- Joins a leg to a skid under a training drone; 4,000 a year.
- Datum: the point where the two axes cross at right angles.
- The skid is an 18 mm tube. At the datum an M3 bolt passes through it, square to both axes.
- The leg is a 20 mm tube with a 1.5 mm wall and no hole. Its end stands 12 mm from the skid's axis.
- The leg leans 20 degrees from upright, across the skid. The ground is 15 mm below the skid's axis.
- Legs and skids are lined up on assembly, so the joint to the leg must turn until it is tightened, and come apart again for repairs.
- A hard landing sends 370 N straight up through it.
- Outdoors, -20 to 50 °C, in grass and dust.

Two crossing tubes and a joint that can be turned call for a shape that is easy to mould, so I choose PA6-GF30.

The leg's socket is a 26 mm neck that reaches 40 mm from the skid's axis. A 2.6 mm slit and two ears with an M3 screw close it round the tube, which needs no hole and turns until all is in line. The bore is 20.2 mm over its whole depth, because its lowest 6 mm lie below the slit, where it can't open: at 20.0 mm like the tube, without play, it could jam there. The screw closes the slit by about 0.6 mm to grip. The tube's end stands on a ledge: 370 × cos 20° = 348 N on 82 mm² is about 4 MPa. Sideways load on the neck is for a drop test.

The skid passes through a sleeve 44 mm long, with walls of about 3 mm, held by its cross bolt between two small flats. The sleeve swells to 26.6 mm where it meets the neck, still clear of the ground.

The mould opens along the skid, and one slide forms both the leg's bore and the slit. The skid's seat and bolt hole are finished in a jig.

CAD program (build123d, mm):

```python
"""Skid tee."""

import functools
import math
from build123d import *

DRAFT = 1.0
M3_CLEAR = 3.4
SEAT_PLAY = 0.1
LEG_PLAY = 0.2  # the leg turns in its bore until the screw is tightened
LEAD_IN = 0.6
LEG_D = 20
SKID_D = 18
LEG_FOOT = 12
TEE_D, TEE_L, TEE_H, TEE_SCREW, TEE_EAR, TEE_NECK, TEE_SEAT = 24, 44, 40, (16, 33), 5.5, 26, 12.7


def slope(angle):
    return math.tan(math.radians(angle))


def oblong(x0, x1, y0, y1):
    return [(x0, y0), (x1, y0), (x1, y1), (x0, y1)]


def prism(outline, start, end, lean=0.0, radius=0.0, plane=Plane.XY, mode=Mode.ADD):
    """Extrudes an outline (corners, or a sketch) from start to end along the plane's normal, narrowing by lean, its draft."""
    with BuildPart(mode=Mode.PRIVATE) as tool:
        with BuildSketch() as sketch:
            if isinstance(outline, list):
                Polygon(*outline, align=None)
            else:
                add(outline)
            if radius:
                fillet(sketch.vertices(), radius)
        extrude(amount=abs(end - start))
        if lean:
            draft(tool.faces().filter_by(lambda f: abs(f.normal_at().Z) < 0.5), Plane.XY, lean)
    add(plane.offset(start) * (tool.part if end > start else tool.part.mirror(Plane.XY)), mode=mode)


def peg(d, start, end, at=((0, 0),), lean=0.0, plane=Plane.XY, mode=Mode.ADD):
    """Round bosses from start to end along the plane's normal, narrowing by lean, their draft."""
    length = abs(end - start)
    one = Solid.make_cone(d / 2, d / 2 - length * slope(lean), length) if lean else Solid.make_cylinder(d / 2, length)
    add([plane * (Pos(x, y, start) * Rot(180 * (end < start), 0, 0) * one) for x, y in at], mode=mode)


def hole(d, start, end, at=((0, 0),), lean=0.0, plane=Plane.XY):
    peg(d, start, end, at, lean, plane, Mode.SUBTRACT)


def lead_in(d, at, way, plane=Plane.XY, mode=Mode.SUBTRACT):
    """The chamfer at the mouth of a bore that runs from at, along the plane's normal or against it."""
    peg(d + 2 * LEAD_IN, at, at + 2 * way * LEAD_IN, lean=45, plane=plane, mode=mode)


def turned(profile, plane=Plane.XY, mode=Mode.ADD):
    """Revolves (radius, height) corners about the plane's normal; a third number rounds that corner."""
    with BuildPart(mode=Mode.PRIVATE) as tool:
        with BuildSketch(Plane.XZ) as section:
            Polygon(*(corner[:2] for corner in profile), align=None)
            for r, z, *blend in profile:
                if blend:
                    fillet(section.vertices().sort_by_distance((r, z))[0], *blend)
        revolve(axis=Axis.Z)
    add(plane * tool.part, mode=mode)


ALONG_X = Plane.YZ
ALONG_Y = Plane(origin=(0, 0, 0), x_dir=(1, 0, 0), z_dir=(0, 1, 0))  # its second axis is -z


def tee_slide(mode=Mode.ADD):
    """The leg's bore, an opening under it that the skid closes, and the slit."""
    r = (LEG_D + LEG_PLAY) / 2
    turned([(0, TEE_H), (r + LEAD_IN, TEE_H), (r, TEE_H - LEAD_IN), (r, LEG_FOOT), (0, LEG_FOOT)], mode=mode)
    peg(SKID_D - 0.8, LEG_FOOT, 0, lean=DRAFT, mode=mode)
    prism(oblong(5, 25, -1.3, 1.3), TEE_H, LEG_FOOT + 6, 0.6, mode=mode)


@functools.cache
def tee_moulding():
    """The skid runs along Y, the leg up Z; a slit and two ears on +x clamp the leg."""
    with BuildPart() as tee:
        peg(TEE_NECK, 0, TEE_H)
        for s in (-1, 1):
            turned([(0, 0), (TEE_NECK / 2 + 0.3, 0), (TEE_NECK / 2 + 0.2, s * 6), (TEE_D / 2, s * 14), (TEE_D / 2 - 0.2, s * TEE_L / 2), (0, s * TEE_L / 2)], ALONG_Y)
            prism(oblong(9, TEE_SCREW[0] + 4.5, -TEE_SCREW[1] - 4.5, -TEE_SCREW[1] + 4.5), 0, s * TEE_EAR, 1, 2, ALONG_Y)
        for s in (-1, 1):
            prism([(s * TEE_SEAT, 0), (s * (TEE_SEAT - 0.15), 12), (s * TEE_D, 0), (s * (TEE_SEAT - 0.15), -12)], -4.5, 4.5, mode=Mode.SUBTRACT)  # flats for the bolt's head and nut
            hole(SKID_D - 0.2, s * TEE_L / 2, 0, lean=0.6, plane=ALONG_Y)
            lead_in(SKID_D + SEAT_PLAY, s * TEE_L / 2, -s, ALONG_Y)
        tee_slide(Mode.SUBTRACT)
        hole(3.2, -6, 6, [(TEE_SCREW[0], -TEE_SCREW[1])], plane=ALONG_Y)
    return tee.part


with BuildPart() as tee:
    add(tee_moulding())
    hole(SKID_D + SEAT_PLAY, -TEE_L, TEE_L, plane=ALONG_Y)
    hole(M3_CLEAR, -TEE_NECK, TEE_NECK, plane=ALONG_X)

result = tee.part
```
